- Joins the magnet ring of an outer-rotor motor to its shaft: 7.2 N m at peak, 1,755 rpm.
- Datum: axis and the actuator's front mounting face; depths run rearward.
- Shaft: 13 gear teeth of module 0.5, pressure angle 25°, profile shift coefficient +0.5, thinned by 0.025 mm for backlash and topped to 7.3 mm, available from depth 24.8 to 35.7.
- Steel ring: bore 89.8, outside 92.8 mm, ending at depth 29.5.
- Magnets: 42, each 5 mm wide and 2 mm thick, inside that ring; rear ends at depth 26.5, evenly spaced.
- In front: planet carrier to depth 31.4, with a 13.4 mm bore that the hub should nearly fill as a grease seal; a fixed tube to 32.7 out to radius 28.5; coils to 28.6 out to radius 41.3.
- Behind: fixed parts from depth 36.5, from 34.7 beyond radius 32.4, and from 33.2 beyond radius 36.
- The air gap is 0.4 mm. The magnets pull sideways with an estimated 560 N per mm off centre.
- 6,000 a year.

Stiffness against the magnets' pull governs this part, since the ring overhangs the web. A die casting in A380 gives a dished spider and the magnet spacers in one shot; only hub, spigot and spline are machined.

Six spokes, 9 mm wide, join hub and rim. They are 2.2 mm deep outside and 3.5 mm deep inside a radius of 23 mm, where bending is greatest. As bending stiffness goes with depth cubed, that part is four times as stiff as at 2.2 mm. It still clears the carrier by 0.8 mm. Beyond the fixed tube the web dishes forward to depth 29.4, 0.8 mm behind the coils.

The hub is 13 mm across and leaves a 0.2 mm sealing gap. Its broached spline is tight on the shaft's teeth and bears about 21 MPa at peak. A spigot 0.09 mm oversize holds the steel ring. Forty-two cast fingers, 1.4 mm wide and 2 mm long, space the magnets, whose ends seat on the rim.

CAD program (CadQuery, mm):

```python
"""Rotor frame. Die-cast spider that joins the yoke to the sun and spaces the magnets"""

from math import acos, cos, degrees, pi, radians, sin, tan
import cadquery as cq

LEAD_IN = 0.3
CAST_FILLET = 1.5
MODULE, PRESSURE_ANGLE, BACKLASH = 0.5, 25, 0.025
SUN_TEETH = 13
SUN_SHIFT = 0.5
HUB_D = 13
SPLINE_D = 7.3
SPLINE_Z = 24.8
SPLINE_PRESS = 0.04
POLES = 42
STATOR_D = 85
STATOR_Z = 8.5
AIR_GAP = 0.4
MAGNET_THICK = 2
MAGNET_LENGTH = 18
YOKE_BORE = STATOR_D + 2 * (AIR_GAP + MAGNET_THICK)
YOKE_D = 92.8
YOKE_END = 29.5
SPLINE_MOUTH, WEB_Z, WEB_THICK, DISH_IN, DISH_OUT, DISH_Z = 6.4, 33.5, 2.2, 29.3, 32.5, 29.4
ROOT_Z, ROOT_R = 32.2, 23  # the web is deeper round the hub, so that the magnets' pull can't tilt the rotor onto the stator
RIM_BORE, RIM_Z, RIM_END, RIM_PRESS = 86.4, STATOR_Z + MAGNET_LENGTH, 32.3, 0.09
FINGER, FINGER_R, FINGER_LENGTH = (1.3, 1.4), 44, 2  # the comb that spaces the magnets
SPOKES, SPOKE_WIDTH, WINDOW_IN, WINDOW_OUT, WINDOW_CORNER = 6, 9, 13, 41, 3
HUB_END = WEB_Z + WEB_THICK


def lean(length, angle):
    return length * tan(radians(angle))


def polar(r, angle):
    return r * cos(radians(angle)), r * sin(radians(angle))


def half_section(*corners):
    """The section of a round piece from its corners (r, z); a third number is the corner's radius."""
    points = [corner[:2] for corner in corners]
    section = cq.Sketch().polygon([*points, points[0]])
    for r, z, radius in (corner for corner in corners if len(corner) == 3):
        section = section.reset().vertices(cq.selectors.NearestToPointSelector((r, z, 0))).fillet(radius)
    return section.reset()


def tip_diameter(teeth, shift=0):
    return MODULE * (teeth + 2 + 2 * shift)


def flank_angle(teeth, shift, thinning, pressure_angle, r):
    """Degrees from the middle of an involute tooth to its flank at the radius r."""
    alpha, pitch_r = radians(pressure_angle), MODULE * teeth / 2
    roll = acos(min(1, pitch_r * cos(alpha) / r))
    thickness = MODULE * (pi / 2 + 2 * shift * tan(alpha)) - thinning
    return degrees(thickness / (2 * pitch_r) + tan(alpha) - alpha - tan(roll) + roll)


def gear_outline(teeth, shift, thinning, tip_d):
    """Involute teeth, the first on +x."""
    tip, root = tip_d / 2, (tip_diameter(teeth, shift) - 4.5 * MODULE) / 2
    start = MODULE * teeth / 2 * cos(radians(PRESSURE_ANGLE))
    middle = 0.6 * start + 0.4 * tip
    foot, waist, top = [flank_angle(teeth, shift, thinning, PRESSURE_ANGLE, r) for r in (start, middle, tip)]
    step = 360 / teeth
    outline = cq.Workplane("XY").moveTo(*polar(root, -foot))
    for k in range(teeth):
        a = k * step
        outline = (
            outline.lineTo(*polar(start, a - foot))
            .threePointArc(polar(middle, a - waist), polar(tip, a - top))
            .threePointArc(polar(tip, a), polar(tip, a + top))
            .threePointArc(polar(middle, a + waist), polar(start, a + foot))
            .lineTo(*polar(root, a + foot))
            .threePointArc(polar(root, a + step / 2), polar(root, a + step - foot))
        )
    return outline.close()


def spline_outline():
    """The rotor's hub drives the sun through its topped teeth; they are tight on tips and flanks."""
    return gear_outline(SUN_TEETH, SUN_SHIFT, BACKLASH + SPLINE_PRESS, SPLINE_D - SPLINE_PRESS)


def frame_section():
    """The rotor frame, (r, z) from the hub's front over the rim to the hub's rear."""
    hub, rim, spigot, outside, back, c = HUB_D / 2, RIM_BORE / 2, (YOKE_BORE + RIM_PRESS) / 2, YOKE_D / 2, DISH_Z + WEB_THICK, LEAD_IN
    nose = [(hub - c, SPLINE_Z), (hub, SPLINE_Z + c), (hub, ROOT_Z)]
    seat = [(spigot - c, RIM_Z), (spigot, RIM_Z + c), (spigot, YOKE_END)]
    return [*nose, (ROOT_R, ROOT_Z), (ROOT_R + WEB_Z - ROOT_Z, WEB_Z, CAST_FILLET), (DISH_IN, WEB_Z, 0.8), (DISH_OUT, DISH_Z), (rim - lean(DISH_Z - RIM_Z, 5), DISH_Z, 0.8), (rim, RIM_Z),
            *seat, (outside, YOKE_END), (outside - lean(RIM_END - YOKE_END, 2), RIM_END), (outside - 1.8, RIM_END), (outside - 2.5, back),
            (DISH_OUT + WEB_THICK / 2, back, 0.8), (DISH_IN + WEB_THICK / 2, HUB_END)]


def frame_fingers():
    """One finger between each two magnets, whose ends seat on the rim."""
    return (
        cq.Workplane(cq.Plane(origin=(0, 0, RIM_Z), xDir=(1, 0, 0), normal=(0, 0, -1)))
        .polarArray(FINGER_R, 180 / POLES, 360, POLES)
        .rect(*FINGER)
        .extrude(FINGER_LENGTH, taper=3)
    )


def window_outline(grow=0):
    """The window between the spoke on +x and the next, larger by grow on all sides."""
    x, y = polar((SPOKE_WIDTH / 2 - grow) / sin(pi / SPOKES), 180 / SPOKES)
    dx, dy = polar(YOKE_D, 360 / SPOKES)
    return (
        cq.Sketch()
        .circle(WINDOW_OUT + grow)
        .circle(WINDOW_IN - grow, mode="s")
        .polygon([(x, y), (x + YOKE_D, y), (x + dx, y + dy), (x, y)], mode="i")
        .vertices()
        .fillet(WINDOW_CORNER + grow)
        .reset()
    )


def frame_window():
    """The window's draft opens towards the front."""
    bottom, depth = DISH_Z - 1, HUB_END + 1 - (DISH_Z - 1)
    return (
        cq.Workplane("XY", origin=(0, 0, bottom))
        .placeSketch(window_outline(lean(depth, 3)), window_outline().moved(cq.Location(cq.Vector(0, 0, depth))))
        .loft(ruled=True)
    )


frame = (
    cq.Workplane("XZ")
    .placeSketch(half_section((0, SPLINE_Z), *frame_section(), (0, HUB_END)))
    .revolve(360, (0, 0, 0), (0, 1, 0))
)
window = frame_window()
for k in range(SPOKES):
    frame = frame.cut(window.rotate((0, 0, 0), (0, 0, 1), k * 360 / SPOKES))
frame = frame.union(frame_fingers())
frame = frame.cut(spline_outline().extrude(HUB_END))
frame = frame.cut(cq.Workplane(obj=cq.Solid.makeCone(SPLINE_MOUTH / 2, 0, SPLINE_MOUTH / 2, cq.Vector(0, 0, SPLINE_Z))))

result = frame
```
